This is the fixed foot of a sealed laboratory robot arm, 200 a year. Datum: centre of the underside, z up.

Four M12 bolts at x, y = ±112 mm hold it down, tightened from above. The first joint's drive drops in from the top and seats at z = 248 on ten M6 screws, 108 mm from the axis, at 50, 65, 84, 102 and 130° and opposite. These screws go in from outside and seal under their heads. Below its seat the drive is a 240.9 mm disc cut to 150 mm across flats that face ±y. It hangs down to z = 50, with cables looping under it.

Two flat covers, 168 mm square, close the sides at y = ±130.5, centred at z = 87. Each has eight M5 screws on a 76 mm grid without its middle.

The joint puts in 280 N m of twist and 280 N m of tipping. Outside there is peroxide vapour and wiping; nothing may leak in.

A hollow box with a round neck, open at the top and on two sides, suits A356 sand cast round one core. At 200 a year a pattern pays and a die hardly would.

The loads are mild: twist gives 280 / 0.108 / 10 = 260 N a screw. So the walls are 4.5 mm, with 12 mm at the neck's ledge, where the M6 threads are. The four corners are scooped out above feet 16 mm thick, which lets the M12 bolts go in from above and stay outside the seal.

An O-ring groove, 3 mm wide and 1.5 mm deep, runs round the neck's top at 124.5 mm radius, between the opening and the rim. The M6 threads lie inside it and run through into the box, so their screws must be the kind that seals under the head. Bosses behind the side faces carry the M5 threads.

The casting is too wide for a vise. The front window therefore keeps four corner gussets with 6.6 mm holes, which screw it to the milling fixture. Outer milled edges are broken by 0.5 mm for gloves and wipes.

The model, in build123d:

```python
"""Base."""

import functools
import math
from typing import NamedTuple
from build123d import *

class Holes(NamedTuple):
    """Like holes that enter a plane against its normal. kind: clear, countersunk, blind, tap (blind), tap through, ream, bore or spot."""
    plane: Plane
    points: list
    d: float
    depth: float
    kind: str = "clear"
    sink: tuple = ()  # counterbore: diameter, depth


def polar(r, angle, about=(0, 0)):
    return about[0] + r * math.cos(math.radians(angle)), about[1] + r * math.sin(math.radians(angle))


def circle_of(r, count, first=0, about=(0, 0)):
    return [polar(r, first + 360 * k / count, about) for k in range(count)]


def both_x(points):
    return [(side * x, y) for x, y in points for side in (1, -1)]


def both_y(points):
    return [(x, side * y) for x, y in points for side in (1, -1)]


def above(z, points, *sizes, on=Plane.XY):
    """Holes that enter downward at the height z."""
    return Holes(on.offset(z), points, *sizes)


def below(z, points, *sizes, on=Plane.XY):
    """Holes that enter upward at the height z."""
    return Holes(Plane(on.offset(z).origin, on.x_dir, -on.z_dir), [(x, -y) for x, y in points], *sizes)


PITCH = {3: 0.5, 4: 0.7, 5: 0.8, 6: 1, 10: 1, 12: 1.75, 20: 1}  # M10 and M20 are fine threads
STOCK = 3  # on the machined faces of castings
DRAFT = 1.2
LEAD_IN = 0.5
EDGE_BREAK = 0.5  # on the milled edges that a glove or a wipe meets
GROOVE_WIDTH = 3
O_RING_DEPTH = 1.5
BASE_HALF, BASE_FACE, BASE_CORNER = 134, 130.5, 10
FOOT, BOX_TOP, NECK_R, NECK_TOP, BASE_WALL, BASE_FLOOR, LEDGE = 16, 174, 129.5, 248, 4.5, 3.5, 12
SCALLOP, SCALLOP_R = (171, 144), 84
WINDOW, WINDOW_Z, WINDOW_CORNER, WINDOW_FRAME, WINDOW_BOSS = 134, 87, 12, 4.5, 13
COVER_SCREW_PITCH = 76
TUB_R = 120.5
TUB_HALF = 75
CARRIER_GROOVE = 124.5
ANCHORS = both_x(both_y([(112, 112)]))
ANCHOR_HOLES = below(0, ANCHORS, 13.5, FOOT)
ANCHOR_SEATS = above(FOOT, ANCHORS, 26, 1.5, "spot")
WINDOWS = [Plane((0, side * BASE_FACE, WINDOW_Z), (-side, 0, 0), (0, side, 0)) for side in (-1, 1)]
COVER_SCREWS = [(i * COVER_SCREW_PITCH, k * COVER_SCREW_PITCH) for i in (-1, 0, 1) for k in (-1, 0, 1) if i or k]
WINDOW_THREADS = [Holes(plane, COVER_SCREWS, 5, 8.5, "tap") for plane in WINDOWS]
FIXTURE_HOLE = 6.6  # for the screws that hold a casting on its milling fixture
WINDOW_CORNERS, GUSSET_HOLES = (60, WINDOW_CORNER), Holes(WINDOWS[0], circle_of(77, 4, 45), FIXTURE_HOLE, WINDOW_BOSS)  # the front window keeps four gussets for them
CARRIER_BOLTS = [polar(108, angle + turn) for turn in (0, 180) for angle in (-130, -115, -96, -78, -50)]
NECK_THREADS = above(NECK_TOP, CARRIER_BOLTS, 6, LEDGE, "tap through")


def outline(points, plane=Plane.XY):
    """A sketch through points; a third number rounds that corner."""
    with BuildSketch(plane) as sketch:
        with BuildLine():
            Polyline(*[p[:2] for p in points], close=True)
        make_face()
        for x, y, r in [p for p in points if len(p) > 2]:
            fillet(sketch.vertices().sort_by_distance((x, y, 0))[0], r)
    return sketch.sketch


def turn(profile, on=Plane.XY, at=(0, 0), mode=Mode.ADD):
    """Revolves a profile (r, z) about the normal of a plane."""
    origin = on.from_local_coords((*at, 0))
    revolve(outline(profile, Plane(origin, on.x_dir, -on.y_dir)), Axis(origin, on.z_dir), mode=mode)


def drill(*groups):
    for holes in groups:
        r = holes.d / 2
        wall = [(r, 0), (r, -holes.depth)]
        if holes.sink:
            wall[:1] = [(holes.sink[0] / 2, 0), (holes.sink[0] / 2, -holes.sink[1]), (r, -holes.sink[1])]
        if holes.kind == "bore":
            wall[:1] = [(r + LEAD_IN, 0), (r, -LEAD_IN)]
        if holes.kind == "countersunk":
            wall[:1] = [(2 * r + 1, 1), (r, -r)]
        if holes.kind == "tap":
            core = r - PITCH[holes.d] / 2
            wall += [(core, -holes.depth), (core, -holes.depth - 2 * PITCH[holes.d])]
        with BuildPart(mode=Mode.PRIVATE) as hole:
            turn([(0, wall[0][1]), *wall, (0, wall[-1][1])])
        with Locations(holes.plane), Locations(*holes.points):
            add(hole.part, mode=Mode.SUBTRACT)


def groove(r, face, depth, at=(0, 0), width=GROOVE_WIDTH, on=Plane.XY):
    """A seal's groove in an end face; it goes down if depth is negative."""
    a, b = r - width / 2, r + width / 2
    turn([(a, face), (b, face), (b, face + depth), (a, face + depth)], on, at, Mode.SUBTRACT)


def face_off(plane, keep=Keep.BOTTOM):
    split(bisect_by=plane, keep=keep)


def face_rim(part, plane):
    """The outline of the widest face that lies in a plane."""
    faces = [face for face in part.faces().filter_by(plane) if abs(plane.to_local_coords(face.center()).Z) < 0.01]
    return max(faces, key=lambda face: face.bounding_box().diagonal).outer_wire()


def break_rims(part, *planes):
    chamfer([edge for plane in planes for edge in face_rim(part, plane).edges()], EDGE_BREAK)


def break_round(part, z, side):
    """Breaks the round rim of a face on a drafted drum, which looks up (1) or down (-1)."""
    r = face_rim(part, Plane.XY.offset(z)).edges()[0].radius
    turn([(r - EDGE_BREAK, z), (r + EDGE_BREAK, z), (r + EDGE_BREAK, z - 2 * side * EDGE_BREAK)], mode=Mode.SUBTRACT)


def rounded(width, height, r, plane=Plane.XY):
    with BuildSketch(plane) as sketch:
        RectangleRounded(width, height, r)
    return sketch.sketch


def tub_outline(r, half, corner, z=0):
    """A disc with two flats: the plan of the J1 gear case."""
    with BuildSketch(Plane.XY.offset(z)) as sketch:
        Circle(r)
        Rectangle(3 * r, 2 * half, mode=Mode.INTERSECT)
        fillet([v for v in sketch.vertices() if abs(v.Y) > 1], corner)
    return sketch.sketch


def cut_scallops(r, low, edge):
    lean = (NECK_TOP - FOOT) * math.tan(math.radians(DRAFT))
    for at in both_x(both_y([SCALLOP])):
        turn([(0, low), (r, low, edge), (r + lean, NECK_TOP), (0, NECK_TOP)], at=at, mode=Mode.SUBTRACT)


@functools.cache
def base_blank():
    top, lean = NECK_TOP + STOCK, math.tan(math.radians(DRAFT))
    with BuildPart() as blank:
        extrude(rounded(2 * BASE_HALF, 2 * BASE_HALF + 4, BASE_CORNER, Plane.XY.offset(-STOCK)), top + STOCK, taper=DRAFT)
        turn([(NECK_R, BOX_TOP, 5), (250, BOX_TOP), (250, top), (NECK_R - (top - BOX_TOP) * lean, top)], mode=Mode.SUBTRACT)
        turn([(0, BOX_TOP + 5), (NECK_R - 5 * lean, BOX_TOP + 5), (NECK_R - (top - BOX_TOP) * lean, top), (0, top)])
        cut_scallops(SCALLOP_R, FOOT, 5)
    return blank.part


@functools.cache
def base_room():
    with BuildPart() as room:
        extrude(rounded(2 * (BASE_HALF - BASE_WALL), 2 * (BASE_FACE - WINDOW_FRAME), 6, Plane.XY.offset(BASE_FLOOR)), BOX_TOP - BASE_WALL - BASE_FLOOR, taper=DRAFT)
        cut_scallops(SCALLOP_R + BASE_WALL, 0, 1)
        fillet([e for e in room.edges() if e.bounding_box().size.Z > 100], 8)
        fillet(room.faces().sort_by(Axis.Z)[0].edges(), 4)
        for plane in WINDOWS:
            for at in COVER_SCREWS:
                turn([(0, 0), (9, 0), (6, -WINDOW_BOSS), (0, -WINDOW_BOSS)], plane, at, Mode.SUBTRACT)
        turn([(0, BOX_TOP - 30), (NECK_R - 30, BOX_TOP - 30), (NECK_R - 15, BOX_TOP - 4), (NECK_R - BASE_WALL, BOX_TOP + 6, 6), (NECK_R - BASE_WALL - 1, NECK_TOP - LEDGE, 2), (0, NECK_TOP - LEDGE)])
        extrude(tub_outline(NECK_R - BASE_WALL - 1, 60, 8, BOX_TOP - 20), 40, taper=DRAFT)
    return room.part


def neck_opening(z=0, inset=0):
    return tub_outline(TUB_R - inset, TUB_HALF + 1 - inset, 12, z)


def window_face(plane, inset=EDGE_BREAK):
    """The milled face round a window, inside its broken edges; the break runs out at the neck and at the feet's corners."""
    def flank(z):
        return SCALLOP[0] - math.sqrt((SCALLOP_R + (z - FOOT) * math.tan(math.radians(DRAFT))) ** 2 - (SCALLOP[1] - BASE_FACE) ** 2) - inset

    half = [(BASE_HALF + 2, -2), (BASE_HALF + 2, FOOT - inset), (flank(FOOT), FOOT - inset, 5 + inset), (flank(BOX_TOP), BOX_TOP - inset), (40, BOX_TOP - inset, 20)]
    return outline([*half, (0, BOX_TOP + 7 - inset), *[(-x, *rest) for x, *rest in half[::-1]]], plane.shift_origin(plane.from_local_coords((0, -WINDOW_Z))))


with BuildPart() as base:
    add(base_blank())
    add(base_room(), mode=Mode.SUBTRACT)
    face_off(Plane.XY, Keep.TOP)
    face_off(Plane.XY.offset(NECK_TOP))
    extrude(neck_opening(NECK_TOP), -LEDGE - 1, mode=Mode.SUBTRACT)
    groove(CARRIER_GROOVE, NECK_TOP, -O_RING_DEPTH)
    for plane, corner in zip(WINDOWS, WINDOW_CORNERS):
        face_off(plane)
        extrude(rounded(WINDOW, WINDOW, corner, plane), -WINDOW_FRAME - 5, mode=Mode.SUBTRACT)
    break_round(base, NECK_TOP, 1)
    break_rims(base, Plane.XY)
    for plane in WINDOWS:
        under = plane.offset(-2 * EDGE_BREAK)
        with BuildPart(mode=Mode.SUBTRACT):
            extrude(rounded(3 * BASE_HALF, 3 * BASE_HALF, 1, under), STOCK)
            extrude(window_face(under, -EDGE_BREAK), STOCK, taper=45, mode=Mode.SUBTRACT)
    drill(ANCHOR_HOLES, ANCHOR_SEATS, NECK_THREADS, GUSSET_HOLES, *WINDOW_THREADS)

result = base.part
```
